A right-angle gearbox with its servo, 5.8 kg together, must hang from the edge of a robot tool's 15 mm thick beam. Its output axis has to lie 113.5 mm below the middle of that edge, in line with a bearing farther along the same shaft. The gearbox has a 60 mm pilot and four M6 through screws on a 72 mm square; above its 90 mm body, an 88 mm round neck rises in front of the beam's edge, almost touching the mounting plane. Output torque is 8 N m, and 40 are needed a year.

A flat plate can be screwed to the beam's edge and reach down to the output axis. I mill it from 12 mm 6061, 119 mm wide and 173 mm high, with its top edge flush with the beam.

The gearbox centres in a 60 mm bore, and its four screws go into M6 threads through the plate. The loads are small: 5.8 kg, centred 45 mm in front of the plate, makes 2.6 N m if the tool is held level, or about 1 MPa across the plate. With the beam on edge the lever is at most 113.5 mm, which makes 6.5 N m and about 2 MPa.

Alignment matters more, because the output shaft also runs in a distant bearing. Two 5 mm dowels in the beam's edge fix the plate's place, so the gearbox returns to it after service.

Two M6 screws clamp the plate to the beam, at 50 and 52 mm either side of the axis. There their heads, and the key that turns them, pass beside the 88 mm neck. The dowels can sit closer in, since they end inside the plate.

CAD program (OpenSCAD, mm):

```openscad
// Gearbox plate. The origin is on the output axis, in the face that takes the gearbox; Z is up, and the beam's edge lies at Y = 12. SHAFT_Z is measured from the beam's top face.

$fn = 192;
eps = 0.01;

CLEARANCE = 6.6;  // M6, ISO 273 medium
LEAD_IN = 0.5;
SIDES = [-1, 1];

BEAM_THICK = 15;
SHAFT_Z = -121;
GEARBOX_PLATE = 12;
GEARBOX_PLATE_SCREWS = [-50, 52];
GEARBOX_DOWEL = 5;
GEARBOX_DOWELS = 32 * SIDES;  // in the beam's milled edge
GEARBOX_SCREW = 6;
GEARBOX_SCREWS = 72;

beam_y = -SHAFT_Z - BEAM_THICK / 2;

module rectangle(x0, x1, y0, y1) {
    translate([x0, y0]) square([x1 - x0, y1 - y0]);
}

// A rectangle with chamfered corners.
module outline(x0, x1, y0, y1, chamfer) {
    hull() {
        rectangle(x0 + chamfer, x1 - chamfer, y0, y1);
        rectangle(x0, x1, y0 + chamfer, y1 - chamfer);
    }
}

// A through bore from a face at z = 0 down, with its lead-in.
module seat(d, depth) {
    rotate_extrude()
        polygon([
            [0, eps], [d / 2 + LEAD_IN, eps], [d / 2 + LEAD_IN, 0],
            [d / 2, -LEAD_IN], [d / 2, -depth - eps], [0, -depth - eps]
        ]);
}

// A plain hole through the plate.
module hole(d) {
    translate([0, 0, -GEARBOX_PLATE - eps])
        cylinder(d = d, h = GEARBOX_PLATE + 2 * eps);
}

// Drawn with the gearbox face at z = 0, then stood up against Y.
rotate([90, 0, 0])
difference() {
    translate([0, 0, -GEARBOX_PLATE])
        linear_extrude(GEARBOX_PLATE)
            outline(-58, 61, -52, -SHAFT_Z, 2);

    seat(60, GEARBOX_PLATE);

    for (x = GEARBOX_PLATE_SCREWS)
        translate([x, beam_y, 0]) hole(CLEARANCE);

    for (x = GEARBOX_DOWELS)
        translate([x, beam_y, -GEARBOX_PLATE])
            rotate([180, 0, 0]) seat(GEARBOX_DOWEL, GEARBOX_PLATE);

    for (i = SIDES, j = SIDES)
        translate([i * GEARBOX_SCREWS / 2, j * GEARBOX_SCREWS / 2, 0])
            hole(GEARBOX_SCREW);
}
```
